We need 12 a year of the plate that hangs a progressive die's upper tools from an oily press's ram; in millimetres from its centre (x right, y rear), the ram's 28 T-slots follow x=±62 and y=0, its face is 65 above the tools, and the load is 174 kN. M8 screws from below hold lugs at (±282,±236) and (±282,±258), stops at (-145,±190), (145,-190) and (158,190), and guide bushes round (±222,±190), the front left at x=-212, on screws at (±32.5,±18.5) and Ø6 dowels at (±32.5,0) from each axis, where the posts' Ø29 tops rise 37. From above come M8 screws at (-188/-84,±122), (-47,±81), (73,±109), (197,±87), M6 at (-188,0), (-149/-121/-99/-71,±37.5), (-29/-3,±56), (40,±24), Ø8 dowels at (-163/-109,±122), (-27,±86), (174,±87), and Ø16 stripper bolts, heads Ø24x11, seated at height 20 and rising 25, at (-154/-118,±78), (32,±109), (113,-109), (102,109), with Ø32 springs, seated at 11, there and at (-8,±114), (26,±70), (66,±76), (138,±78).

Mild steel S235 is enough: even if only a tenth of the 630 x 540 mm plan carried the 174 kN, that would be 5 MPa. The plate is flame-cut, stress-relieved, milled and ground.

- **Thickness:** ram and tools fix it at 65 mm. At each stripper bolt that divides into a 45 mm counterbore, 9 mm of steel and an 11 mm spring pocket. The 11 mm head rises 25 mm and still stays 9 mm below the ram.
- **Clamping:** six 28 mm slots are open at the edges, so T-bolts slide in from outside; 9 mm flares guide them.
- **Guides:** 40 mm through holes clear the posts' washers.
- **Tool screws:** sunk 40 mm for M8 and 37 mm for M6, which keeps their heads off the ram.
- **Handling:** the blank weighs 63 x 54 x 6.5 cm x 7.85 g/cm³ = 174 kg, so the front and rear edges have four M12 eyebolt holes, 30 mm deep.

Four stepped openings and a few small holes aren't used by these tools.

The part in CadQuery (millimetres):

```python
"""Upper shoe."""

import cadquery as cq


def pairs(*spots):
    """Each spot, and its twin across the x axis."""
    return [(x, side * y) for x, y in spots for side in (-1, 1)]


def corners(x, y):
    return pairs((-x, y), (x, y))


def around(centres, spots):
    return [(cx + x, cy + y) for cx, cy in centres for x, y in spots]


PITCH_OF = {6: 1, 8: 1.25, 10: 1.5, 12: 1.75}
CORE = {6: 5, 8: 6.8, 10: 8.5, 12: 10.2}
CLEAR = {6: 6.6, 8: 9, 10: 11}
CBORE = {6: 11, 8: 15, 10: 18}
THREAD = 22  # depth of tapped holes
LENGTH = 630
WIDTH = 540
BASE_T, PARALLEL_H, LOWER_T, DAYLIGHT, UPPER_T = 40, 120, 60, 190, 65
CORNER, EDGE = 4, 2  # chamfers of the plate's corners and rims
SLOT_W, SLOT_MOUTH, SLOT_X, SIDE_SLOT, END_SLOT = 28, 9, 62, 65, 51  # U-slots for M24 T-bolts
EYE_X, EYE_DEPTH = 170, 30  # M12 holes for DIN 580 eyebolts, to handle a bare shoe
Z_PARALLEL = BASE_T + PARALLEL_H
Z_LOWER = Z_PARALLEL + LOWER_T
Z_UPPER = Z_LOWER + DAYLIGHT
Z_TOP = Z_UPPER + UPPER_T
POST_X, POST_Y, POST_OFFSET = 222, 190, 10
POSTS = [(POST_OFFSET - POST_X, -POST_Y)] + corners(POST_X, POST_Y)[1:]
POST_BORE = 40
HOLDER_SCREWS, HOLDER_DOWELS = corners(32.5, 18.5), [(-32.5, 0), (32.5, 0)]
STOPS = corners(145, POST_Y)[:3] + [(158, POST_Y)]
UPPER_LUG = dict(x=282, screws=(12, 34))
UPPER_LUG_SCREWS = [p for s in UPPER_LUG["screws"] for p in corners(UPPER_LUG["x"], WIDTH / 2 - s)]
PITCH = 50
X_PIERCE = 115
X_NOTCH, X_PREBEND, X_BEND = (X_PIERCE - n * PITCH for n in (1.5, 4, 5))
PARTING_SCREW = [(-188, 0)]
DIE_BACKING_T, DIE_T, STRIPPER_T = 18, 42, 50
FACE_H = DIE_BACKING_T + DIE_T
Z_FACE = Z_LOWER + FACE_H
CUT = dict(screws=pairs((-47, 81), (73, 109), (197, 87)), dowels=pairs((-27, 86), (174, 87)),
           bolts=pairs((32, 109)) + [(113, -109), (102, 109)])
CUT["pockets"] = CUT["bolts"] + pairs((-8, 114), (26, 70), (66, 76), (138, 78))
PAD_BOLT, PAD_BOLT_PITCH = (-136, 78), 36  # the midpoint of two stripper bolts, and their spacing
FORM = dict(screws=pairs((-188, 122), (-84, 122)), dowels=pairs((-163, 122), (-109, 122)),
            bolts=pairs(*around([PAD_BOLT], [(-PAD_BOLT_PITCH / 2, 0), (PAD_BOLT_PITCH / 2, 0)])))
NOTCH_SCREWS, TRIM_SCREWS = [(X_NOTCH, 24)], [(-29, 56), (-3, 56)]
BENDER_SCREWS = [(-14, 37.5), (14, 37.5)]
CUT["punch_screws"] = pairs(*NOTCH_SCREWS, *TRIM_SCREWS)
FORM["punch_screws"] = pairs(*around([(X_PREBEND, 0), (X_BEND, 0)], BENDER_SCREWS)) + PARTING_SCREW
PLATE_SCREWS, PLATE_DOWELS, BOLTS, PUNCH_SCREWS = (
    CUT[key] + FORM[key] for key in ("screws", "dowels", "bolts", "punch_screws"))
SPRINGS = CUT["pockets"] + FORM["bolts"]
PLATE_SINK = 40
PUNCH_SINK = 37
BOLT_D = 16
BOLT_L = 130
BOLT_CBORE = 27
SPRING_L = 121
SPRING_HOLE = 33
STRIPPER_POCKET = 30
Z_SEAT = Z_FACE + STRIPPER_T - STRIPPER_POCKET
BOLT_SINK, SHOE_POCKET = Z_TOP - Z_SEAT - BOLT_L, Z_SEAT + SPRING_L - Z_UPPER
STAMP_SEATS, STAMP_L, STAMP_W, STAMP_WAY, STAMP_STEP, STAMP_R = pairs((151, 42)) + [(151, 0), (92, -42)], 31, 22, 15, 6, 5
SPARE_SCREW, SPARE_DOWEL, SPARE_SMALL = [(118, 41)], [(99, 41)], [(124, 204), (83, 166)]


def holes(spots, d, z, depth):
    """Upright holes from level z upward."""
    return cq.Workplane("XY", origin=(0, 0, z)).pushPoints(spots).circle(d / 2).extrude(depth)


def u_slots(mouths, depth, angle):
    """U-slots from the middles of their mouths, with the depth to the centre of their ends."""
    slots = cq.Workplane("XY").pushPoints(mouths).slot2D(2 * depth + SLOT_W, SLOT_W, angle).extrude(UPPER_T)
    flares = cq.Workplane("XY").pushPoints(mouths).polygon(4, SLOT_W + 2 * SLOT_MOUTH).extrude(UPPER_T)
    return slots.union(flares)


def stamp_seats(length, z, depth):
    return (
        cq.Workplane("XY", origin=((length - STAMP_L) / 2, 0, z))
        .pushPoints(STAMP_SEATS)
        .rect(length, STAMP_W)
        .extrude(depth)
        .edges("|Z")
        .fillet(STAMP_R)
    )


part = (
    cq.Workplane("XY")
    .rect(LENGTH, WIDTH)
    .extrude(UPPER_T)
    .edges("|Z")
    .chamfer(CORNER)
    .cut(u_slots(corners(SLOT_X, WIDTH / 2), SIDE_SLOT, 90))
    .cut(u_slots([(-LENGTH / 2, 0), (LENGTH / 2, 0)], END_SLOT, 0))
    .faces("|Z")
    .edges()
    .chamfer(EDGE)
)

from_below = around(POSTS, HOLDER_SCREWS) + STOPS + UPPER_LUG_SCREWS
part = (
    part.cut(holes(POSTS, POST_BORE, 0, UPPER_T))
    .cut(holes(from_below, CORE[8], 0, UPPER_T))
    .cut(holes(from_below, 8, 0, THREAD))
    .cut(holes(around(POSTS, HOLDER_DOWELS), 6, 0, THREAD))
    .cut(holes(around(POSTS, HOLDER_DOWELS), 7, THREAD, UPPER_T - THREAD))
    .cut(holes(PLATE_DOWELS + SPARE_DOWEL, 8, 0, UPPER_T))
    .cut(holes(SPRINGS, SPRING_HOLE, 0, SHOE_POCKET))
    .cut(stamp_seats(STAMP_WAY, 0, UPPER_T))
    .cut(stamp_seats(STAMP_L, UPPER_T - STAMP_STEP, STAMP_STEP))
)

part = (
    part.copyWorkplane(cq.Workplane("XY", origin=(0, 0, UPPER_T)))
    .pushPoints(PLATE_SCREWS)
    .cboreHole(CLEAR[8], CBORE[8], PLATE_SINK)
    .pushPoints(PUNCH_SCREWS + SPARE_SCREW)
    .cboreHole(CLEAR[6], CBORE[6], PUNCH_SINK)
    .pushPoints(BOLTS)
    .cboreHole(BOLT_D + 1, BOLT_CBORE, BOLT_SINK)
    .pushPoints(SPARE_SMALL)
    .hole(CORE[6], THREAD)
    .pushPoints(PARTING_SCREW)
    .cskHole(CBORE[6], CBORE[6] + 2 * EDGE, 90, PUNCH_SINK)
)

for side in (-1, 1):
    flank = cq.Plane(origin=(0, side * WIDTH / 2, UPPER_T / 2), xDir=(1, 0, 0), normal=(0, side, 0))
    part = (
        part.copyWorkplane(cq.Workplane(flank))
        .pushPoints([(-EYE_X, 0), (EYE_X, 0)])
        .cskHole(12, 15, 90, EYE_DEPTH)
        .pushPoints([(-EYE_X, 0), (EYE_X, 0)])
        .hole(CORE[12], EYE_DEPTH + 3 * PITCH_OF[12])
    )

result = part
```
